Our floor robot collects dust and dirty mop water in one disposable bag. This part lies in the bag and binds the water, so that the bag does not slop or drip when it is lifted out.

The bag's floor is flat over 160 × 46 mm, with rounded edges along the back and both ends. Air and water are thrown down on it from 58 mm above, midway between the ends but only about 8 mm from the front edge. One tank of water is 0.35 litre, and the pad should be able to bind that much. The bag holds 0.85 litre in all, so the pad has to start small and may grow. It goes in before the bag's top is welded on. 10,000 a year for new robots.

To bind 0.35 litre while starting small, the pad cannot work as a plain sponge. It is a felt of fluff with gelling grains, which swell and hold the water as a gel. If a gram of grains takes about 30 g of dirty water, 12 g are enough; that figure must be tested with real mop water and detergent.

The pad is 144 × 39 × 8 mm, about 45 ml, or a twentieth of the bag. It covers most of the flat floor and begins 5 mm from the front edge. The water comes down on the pad's front 3 mm and on the bare strip before it, from which it runs along the flat floor into the pad's edge. It stays clear of the rounded edges, lies flat and has room to swell upward and a little sideways.

It is cut from sheet on a steel-rule die, with 8 mm corner radii. It needs no fixing: it is laid in before the bag is closed.

The part in FreeCAD (millimetres):

```python
"""Absorbent pad. A pad with gelling grains on the bag's floor.

It is drawn at its place in the robot: x to the robot's left, y to its rear, z up from the ground.
The bag's floor is at z = BAG_Z + BAG_T = 108.9, and is flat from x = -80 to 80 and from y = 45 to 91.
"""

import FreeCAD as App
import Part
from FreeCAD import Vector

BAG_Z = 108
BAG_T = 0.9


pad = Part.makeBox(72 + 72, 89 - 50, 8, Vector(-72, 50, BAG_Z + BAG_T))
corners = [e for e in pad.Edges if e.BoundBox.ZLength > 1]

result = pad.makeFillet(8, corners)
Part.show(result)
```
